Two disc bins stand on this visible front deck of a desktop disc printer, one each side of a central chute. Datum: centreline x = 0, bin line y = 0, table z = 0.

- Rests on a steel base at z = 15.5; top face at z = 42. Screws come from below at (±85, -60), (±185, -55), (±178, 55).
- Bins at x = ±131: round feet of 124 mm bore, with a keyway 4.4 mm wide and 3.2 mm high at the rear. Each holds 0.8 kg of discs and must not turn.
- Chute: up to 128.4 mm wide, ending at y = 10; its lips lie over the deck from z = 42.1.
- Recorder front: x = ±73.5, from y = 62 back.
- The base's side flanges stand at x = ±198.5 to ±200, up to z = 34, from y = -55 back.
- A 12 mm hole in the base at (0, 28) is free.
- Office use, flame-retardant; 3,000 a year.

The chute and recorder split the deck into two pans. I keep them as one moulding, joined by a flat tie 3 mm thick behind the chute, so both bins sit on one located piece. The sprue stands under the middle of the tie and fills both halves alike; its stub hangs in the base's free hole.

ABS V0 meets the flame requirement. The walls are 3 mm, with 2° draft on the sides. Two ribs, 1.8 mm thick, stiffen each top.

Each bin drops over a ring 123.2 mm across and 3 mm high, with 0.4 mm play all round. A 4 mm key at the back stops it turning. Six bosses reach down to the base for the screws. Ways 5.9 mm wide clear the base's flanges. Behind y = 42 the inner edges stand at x = ±75 at the foot, past the recorder's front.

CAD program (build123d, mm):

```python
"""Deck."""

import math
from build123d import *

BIN_X = 131
BIN_BORE = 62
WALL, DRAFT, LEAST_DRAFT = 3, 0.6, 0.52
SHUT_OFF = 4
CORNER_R = 1.5
ROOT_R = 0.7
FOOT_H, BASE_T = 14, 1.5
BASE_TOP = FOOT_H + BASE_T
DECK_TOP = 42
FLANK_X, FLARE, LEAN = 221, 0.04, 0.035
PILLAR_FOOT = 15
SILL_END = 77
FRAME_BACK = 75
CHUTE_X = 61.5
DECK_SCREWS = [(s * x, y) for s in (1, -1) for x, y in ((85, -60), (185, -55), (178, 55))]
BASE_RIM, TIE_Y = (-55, 20), (18, 38)  # where the base's flanges start, and their height
PILOT = 2.3
SUPPORT_X = 200
CUT = Mode.SUBTRACT


def plan(z=0.0):
    """Sketch plane in x and y; depths run up."""
    return Plane.XY.offset(z)


def rect(a0, a1, b0, b1, r=0):
    return [(a0, b0, r), (a1, b0, r), (a1, b1, r), (a0, b1, r)]


def outline(plane, corners, inset=0.0):
    """A closed sketch through corners (a, b) or (a, b, radius); ("via", a, b) bows an edge into an arc."""
    edges = []
    for start, after, beyond in zip(corners, corners[1:] + corners[:1], corners[2:] + corners[:2]):
        if after[0] == "via":
            edges.append(Edge.make_three_point_arc(start[:2], after[1:], beyond[:2]))
        elif start[0] != "via":
            edges.append(Edge.make_line(start[:2], after[:2]))
    with BuildSketch(plane) as sketch:
        add(Face(Wire(edges)))
        for a, b, radius in (c for c in corners if c[0] != "via" and len(c) > 2 and c[2]):
            fillet(sketch.vertices().sort_by_distance((a, b, 0))[0], radius)
        if inset:
            offset(amount=-inset, kind=Kind.INTERSECTION)
    return sketch.sketch


def prism(plane, corners, depth, taper=0.0, mode=Mode.ADD, inset=0.0):
    """Extrudes an outline; it narrows by taper degrees as it goes."""
    with BuildPart() as body:
        extrude(outline(plane, corners, inset), amount=depth, dir=plane.z_dir)
        if taper:
            walls = [f for f in body.faces() if abs(f.normal_at().dot(plane.z_dir)) < 0.5]
            draft(walls, Plane(plane.origin, z_dir=plane.z_dir * math.copysign(1, depth)), taper)
    add(body.part, mode=mode)


def inside_corners(part, where=lambda edge: True):
    """The sharp edges at which two faces of a part meet in a hollow, as far as they lie where asked."""
    beside, found = {}, ShapeList()
    for face in part.faces():
        for edge in face.edges():
            beside.setdefault(edge, []).append((face, edge))
    for pair in beside.values():
        if len(pair) == 2 and where(edge := pair[0][1]):
            one, other = (face.normal_at(edge @ 0.5) for face, _ in pair)
            if one.cross(other).dot(edge % 0.5) < -0.5:
                found.append(edge)
    return found


def at_height(z):
    return lambda edge: all(abs((edge @ t).Z - z) < 0.01 for t in (0, 0.5, 1))


def block(x0, x1, y0, y1, z0, z1, mode=Mode.ADD):
    prism(plan(z0), rect(x0, x1, y0, y1), z1 - z0, mode=mode)


def pegs(plane, centres, d, depth, taper=0.0, mode=Mode.ADD):
    """Round bosses of diameter d on the plane, narrowing by taper degrees."""
    tip = d / 2 - abs(depth) * math.tan(math.radians(taper))
    seats = [Plane(plane.from_local_coords(c), z_dir=plane.z_dir * math.copysign(1, depth)) for c in centres]
    add([Solid.make_cone(d / 2, tip, abs(depth), s) if taper else Solid.make_cylinder(d / 2, abs(depth), s) for s in seats], mode=mode)


def holes(plane, centres, d, depth, taper=0.0):
    pegs(plane, centres, d, depth, taper, CUT)


def pilots(plane, centres, d, depth, taper=LEAST_DRAFT):
    """Cored holes for tapping screws, with a lead-in."""
    holes(plane, centres, d, depth, taper)
    holes(plane, centres, d + 0.8, math.copysign(0.5, depth), 45)


def flank_x(y, z):
    return FLANK_X + FLARE * (y - PILLAR_FOOT) - LEAN * (z - 40)


def deck_half():
    return [(CHUTE_X + 2.7, -98.5, 4.5), ("via", 135, -92), (211.5, -78.5, 24), (flank_x(15, BASE_TOP) - 0.2, 15, 400), (flank_x(FRAME_BACK, BASE_TOP) - 0.2, FRAME_BACK, 5),
            (SILL_END - 2, FRAME_BACK, 5), (SILL_END - 2, 42, 10), (CHUTE_X + 2.7, 15, 10)]


def flange_way(mode):
    """The way for the base's right flange through the deck."""
    prism(plan(BASE_TOP), rect(SUPPORT_X - BASE_T - 2.2, SUPPORT_X + 2.2, BASE_RIM[0] - 1, FRAME_BACK + 30), BASE_RIM[1] - BASE_T + 0.6, SHUT_OFF, mode)


half, height = deck_half(), DECK_TOP - BASE_TOP
with BuildPart() as deck:
    prism(plan(BASE_TOP), half, height, 2)
    fillet(deck.faces().sort_by(Axis.Z)[-1].edges(), 1.2)
    prism(plan(BASE_TOP), [c if c[0] == "via" else (*c[:2], max(c[2], 2 * WALL)) for c in half], height - WALL, 2, CUT, WALL)
    fillet(inside_corners(deck.part, at_height(DECK_TOP - WALL)), CORNER_R)
    pegs(plan(DECK_TOP), [(BIN_X, 0)], 2 * BIN_BORE - 0.8, 3)  # seat ring of the bin
    holes(plan(DECK_TOP), [(BIN_X, 0)], 2 * BIN_BORE - 4.8, 3)
    fillet(inside_corners(deck.part, at_height(DECK_TOP)), ROOT_R)
    block(BIN_X - 2, BIN_X + 2, BIN_BORE - 1, BIN_BORE + 3, DECK_TOP, DECK_TOP + 3)  # its key
    for y in (-30, 25):  # ribs
        prism(plan(DECK_TOP - 1), rect(SILL_END - 7 - (y < 0) * 3.5, flank_x(y, DECK_TOP) - 2 - (y < 0) * 3, y - 0.9, y + 0.9), -11, DRAFT)
    fillet(inside_corners(deck.part, lambda e: e.center().Z < DECK_TOP - 1), ROOT_R)
    prism(plan(BASE_TOP), [(0, TIE_Y[0]), (CHUTE_X + 5.5, TIE_Y[0]), (SILL_END - 2.5, TIE_Y[1]), (0, TIE_Y[1])], WALL)  # tie behind the chute
    flange_way(CUT)
    mirror(about=Plane.YZ)
    pegs(plan(DECK_TOP - 1), DECK_SCREWS, 6.6, 1 - height, DRAFT)
    fillet(inside_corners(deck.part, at_height(DECK_TOP - WALL)), ROOT_R)
    pilots(plan(BASE_TOP), DECK_SCREWS, PILOT, height - WALL)

result = deck.part
```
